The wire feeder on a welding robot's elbow needs a tray with two end walls. A hood and a hinged lid close the rest. Measure from the front end, the lid side and the underside.

- Feet: four M6 insulators at 24 and 249 back, 38 and 138 across.
- Wire line: 45 across, 128 high. Torch socket, 36 mm, in the front wall; conduit coupling, 12 mm, in the rear.
- Rear wall also: current socket 24 mm (38 across, 28 high), control 16 mm (98, 80), gas valve 12 mm (130, 30).
- A partition that carries the feed unit stands 82 across. It meets the floor, and both end walls from 100 to 192 high.

A snagged conduit pulls forward on the rear coupling with 200 N. The feeder must stay inside 310 x 175 x 230 mm. Spatter falls on it. Make 400 a year.

With 400 a year and many round holes, laser-cut sheet is right: every socket is just a hole in the blank. The sheet is 2 mm S235, painted.

The blank folds into a tray, 278 mm long and 204 high. Both end walls rise in full; the long sides have lips of only 24 mm, so hands reach the feed unit from the side and hood and lid have an edge to close against.

The end walls are 145 mm wide. Alone, the rear one would yield under a snagged conduit: 200 N x 126 mm on a section of 97 mm³ is 260 MPa, against 235. So each wall has two screw holes, 115 and 177 mm up, that tie it to the partition on both sides of the wire line's height. The partition then braces both ends.

Holes for clinch nuts in floor and lip give the thin sheet real threads.

The model, in FreeCAD:

```python
"""Feeder case. The brief measures from the corner at x = -84 (front end), y = -100 (lid side), z = 100 (underside); x runs back, y across, z up."""

import FreeCAD as App
import Part
from FreeCAD import Vector

CLEAR = {3: 3.4, 4: 4.5, 5: 5.5, 6: 6.6, 8: 9, 10: 11, 12: 13.5, 16: 18}
CLINCH = (5.4, 7.9)  # self-clinching nut M4: shank, body
FEEDER_X, FEEDER_Y, FEEDER_Z, CASE_SHEET = (-84, 194), (-100, 55), (100, 306), 2
PARTITION_AT = -18
CASE_LIP = 24
WIRE_LINE = (-55, 228)
WING_SCREWS = (215, 277)
FEEDER_FEET = [(x, y) for x in (-60, 165) for y in (-62, 38)]
FEEDER_SOCKETS = ((-62, 128, 24), (-2, 180, 16), (30, 130, 12))  # welding current, control, gas: y, z, thread
X, Y, Z = Vector(1, 0, 0), Vector(0, 1, 0), Vector(0, 0, 1)


def rounded_box(low, high, axis, radius):
    """A box between two corners, its bottom edges along the axis rounded."""
    size = high - low
    box = Part.makeBox(size.x, size.y, size.z, low)
    edges = [e for e in box.Edges
             if abs(e.CenterOfMass.z - low.z) < 1e-6
             and abs((e.Vertexes[1].Point - e.Vertexes[0].Point).dot(axis)) > 1e-6]
    return box.makeFillet(radius, edges)


def case_sheet(low, high, axis):
    """A sheet bent up along both sides of its floor; the bends run along the axis."""
    across = Y if axis == X else X
    outside = rounded_box(low, high, axis, 2 * CASE_SHEET)
    inside = rounded_box(low + (across + Z) * CASE_SHEET, high - across * CASE_SHEET, axis, CASE_SHEET)
    return outside.cut(inside)


def hollow(places, diameter, depth):
    """Cutters that go in from each point, against the outward axis."""
    return [Part.makeCylinder(diameter / 2, depth, point, axis * -1) for point, axis in places]


CASE_FRONT = (Vector(FEEDER_X[0], *WIRE_LINE), X * -1)
CASE_REAR = (Vector(FEEDER_X[1], *WIRE_LINE), X)
CASE_SOCKETS = [(Vector(FEEDER_X[1], y, z), X) for y, z, _ in FEEDER_SOCKETS]
FLOOR_HOLES = [(Vector(x, PARTITION_AT + 16, FEEDER_Z[0] + CASE_SHEET), Z) for x in (-30, 135)]
WING_HOLES = [(Vector(x, PARTITION_AT + 17, z), X * -way) for x, way in zip(FEEDER_X, (1, -1)) for z in WING_SCREWS]
LIP_HOLES = [(Vector(x, FEEDER_Y[1] - CASE_SHEET, FEEDER_Z[0] + 15), Y) for x in (-40, 150)]


def make_feeder_case():
    (front, rear), (near, far), (floor, roof), t = FEEDER_X, FEEDER_Y, FEEDER_Z, CASE_SHEET
    wings = case_sheet(Vector(front, near + 2 * t, floor), Vector(rear, far - 3 * t, roof - t), Y)
    lips = case_sheet(Vector(front + 3 * t, near, floor), Vector(rear - 3 * t, far - t, floor + CASE_LIP), X)
    case = wings.fuse(lips).removeSplitter()

    holes = []
    for place, size in [(CASE_FRONT, 36), (CASE_REAR, 12), *zip(CASE_SOCKETS, (s[2] for s in FEEDER_SOCKETS))]:
        holes += hollow([place], size + 0.5, t)
    holes += hollow([(Vector(x, y, floor + t), Z) for x, y in FEEDER_FEET], CLEAR[6], t)
    holes += hollow(FLOOR_HOLES + LIP_HOLES, CLINCH[0], t)
    holes += hollow(WING_HOLES, CLEAR[4], t)
    return case.cut(Part.makeCompound(holes)).removeSplitter()


result = make_feeder_case()
Part.show(result)
```
